- Carries a drone's flight controller, up to 50 x 40 mm and 40 g, on four soft rubber mounts.
- Measured from the plate's centre, the mounts' heads are at x = ±25.5, y = ±40 mm. Each has a 5.5 mm neck with a groove for a sheet 1.5 mm thick.
- The four mounts together have a vertical stiffness of 3.2 N/mm.
- In hover the rotors shake the airframe at 82 Hz with full payload, and at 64 Hz without. The loaded plate should resonate below 50 Hz.
- A strap 20 mm wide goes lengthwise round controller and plate. There is 6.5 mm of space underneath, down to the power board; the strap and the board's parts leave 2 mm of it for travel. The board's solder joints carry the battery's 14.8 V.
- Outdoors, -10 to 45 °C.
- 3,000 plates a year.

The mounts fix the thickness at 1.5 mm and the hole pattern. What remains is a stiff plate with safe ears and a way for the strap. I rout it from glass-epoxy sheet, FR4 without copper. Carbon-epoxy would save about 1.5 g, but it conducts, and a carbon plate knocked off its mounts could short the battery across the solder joints below.

The body is 47 x 71 mm. Its ears reach out diagonally to the mounts, so the plate need not be wide all along. Each ear has a 5.2 mm radius round its 5.5 mm hole, which leaves 2.45 mm of material, and 5 mm blends where it joins the body.

Two slots, 22 x 3 mm, pass the 20 mm strap. They are 57 mm apart between inner edges, so a 50 mm controller fits between. Four triangular windows and two side windows open the rest.

The plate weighs about 9 g. With 40 g on it the resonance is √(3200 / 0.049) / 2π = 41 Hz. A controller under about 23 g would bring it above 50 Hz. And when the rotors hover at 64 Hz, the mounts pass 1 / ((64 / 41)² - 1) = 70% of the shake even with 40 g. So a lighter controller must be weighted up to 40 g.

The model, in CadQuery:

```python
"""Controller plate."""

from math import cos, radians, sin
import cadquery as cq

PLATE = 1.5  # the sheet's thickness: FR4 glass-epoxy without copper, as carbon could short the board below
CORNER_R = 1.2  # inside corners of routed plates
TIE_SLOT = (9, 3)
DAMPER_HEAD_AT = (25.5, 40)
DAMPER_NECK_D = 5.5
EAR_BLEND_R = 5
EAR_ANGLE = 50
CONTROLLER_W, CONTROLLER_L, CONTROLLER_EAR_R = 47, 71, 5.2
CONTROLLER_TRIANGLE = ((20, 10.5), (20, 23.5), (11, 16))
CONTROLLER_WINDOW = ((20, -3.5), (20, 3.5), (11.5, 7.5), (11.5, -7.5))
CONTROLLER_SLOT_Y, CONTROLLER_SLOT_L = 30, 22


def corners(x, y):
    return [(x, y), (-x, y), (-x, -y), (x, -y)]


def window(points, radius=CORNER_R):
    return cq.Workplane("XY").polyline(points).close().extrude(PLATE).edges("|Z").fillet(radius)


def eared_plate(width, length, ear_r, ear_at):
    """A rectangle with an ear on each corner's diagonal, for a damper."""
    reach = 3 * ear_r
    body = cq.Workplane("XY").rect(width, length).extrude(PLATE)
    x = ear_at[0] - reach * cos(radians(EAR_ANGLE)) / 2
    y = ear_at[1] - reach * sin(radians(EAR_ANGLE)) / 2
    for sx, sy in corners(1, 1):
        ear = (
            cq.Workplane("XY")
            .center(sx * x, sy * y)
            .slot2D(reach + 2 * ear_r, 2 * ear_r, EAR_ANGLE * sx * sy)
            .extrude(PLATE)
        )
        body = body.union(ear)
    return (
        body.edges("|Z")
        .filter(
            lambda e: abs(abs(e.Center().x) - width / 2) < 1e-4
            or abs(abs(e.Center().y) - length / 2) < 1e-4
        )
        .fillet(EAR_BLEND_R)
        .faces(">Z")
        .workplane(origin=(0, 0, 0))
        .pushPoints(corners(*ear_at))
        .hole(DAMPER_NECK_D)
    )


triangles = window(CONTROLLER_TRIANGLE).mirror("YZ", union=True).mirror("XZ", union=True)
windows = window(CONTROLLER_WINDOW).mirror("YZ", union=True)
tie_slots = (
    cq.Workplane("XY")
    .pushPoints([(0, CONTROLLER_SLOT_Y), (0, -CONTROLLER_SLOT_Y)])
    .rect(CONTROLLER_SLOT_L, TIE_SLOT[1])
    .extrude(PLATE)
    .edges("|Z")
    .fillet(CORNER_R)
)

result = (
    eared_plate(CONTROLLER_W, CONTROLLER_L, CONTROLLER_EAR_R, DAMPER_HEAD_AT)
    .cut(triangles)
    .cut(windows)
    .cut(tie_slots)
)
```
